Please design the renewable point of a live centre for wood turning. It enters the marked centre first, then turns with the wood.

It sits in a hardened steel nose. Datum is the flat floor of the nose's cup, forwards positive. The socket tapers 1:10 on diameter, from 8.000 mm at the datum to 7 mm at −10, then runs on as a 7 mm bore to −12. Its mouth is opened to 8.5 mm over the first 0.5 mm. A 4 mm hole behind admits a 3.5 mm knock-out rod.

A gripping rim surrounds the point and stands at +1.4; the point should lead it by 3 to 4 mm. Assembly seats the point with 800 N, and winding into the wood can raise that to 1,500 N. The user must be able to free it with less than 1,100 N, or the nose shifts in its bearing. Expect abrasive wood, some of it damp. Quantity: 4,000 a year.

O1 tool steel at about 58 HRC suits a tip that wears against wood. Cone and taper are turned from rod in one set-up, parted off, hardened and then both ground.

The shank follows the socket's 1:10 taper and is 0.002 mm larger, which is its grip when seated. With friction at 0.12 the taper holds itself, and it frees at 0.07 / 0.17 = 0.41 of the push that seated it: 330 N after assembly, 620 N after 1,500 N. Both are below the 1,100 N limit.

It reaches 10 mm deep, so 2 mm stay free behind it and thrust only wedges it tighter. The last millimetre is a 30 degree lead-in. That leaves a back face 5.9 mm across, wide enough for the rod to push on.

The cone rises 5 mm from the datum and so leads the rim by 3.6 mm. Its tip ends in a 0.2 mm flat.

CAD program (FreeCAD, mm):

```python
"""Point."""

import FreeCAD as App
import Part
from FreeCAD import Vector
from math import radians, tan

LEAD_L, LEAD_ANGLE = 1, 30  # lead-in at the shank's back end
POINT_D, POINT_H = 8, 5
TIP_D = 0.2  # a small flat in place of a needle tip
POINT_GRIP, POINT_TAPER = 10, 0.1  # a separate pin, wedged in a self-holding 1:10 taper
POINT_TIGHT = 0.002


def slope(angle):
    return tan(radians(angle))


def point_d(depth):
    """The diameter of the point's socket at a depth under the cup's floor."""
    return POINT_D - POINT_TAPER * depth


LEAD_W = LEAD_L * slope(LEAD_ANGLE)
WEDGE_D = POINT_D + POINT_TIGHT
WEDGE_END_D = point_d(POINT_GRIP - LEAD_L) + POINT_TIGHT

profile = Part.makePolygon([
    Vector(0, 0, -POINT_GRIP),
    Vector(WEDGE_END_D / 2 - LEAD_W, 0, -POINT_GRIP),
    Vector(WEDGE_END_D / 2, 0, LEAD_L - POINT_GRIP),
    Vector(WEDGE_D / 2, 0, 0),
    Vector(TIP_D / 2, 0, POINT_H),
    Vector(0, 0, POINT_H),
    Vector(0, 0, -POINT_GRIP),
])
point = Part.Face(profile).revolve(Vector(0, 0, 0), Vector(0, 0, 1), 360)

result = point
Part.show(result)
```
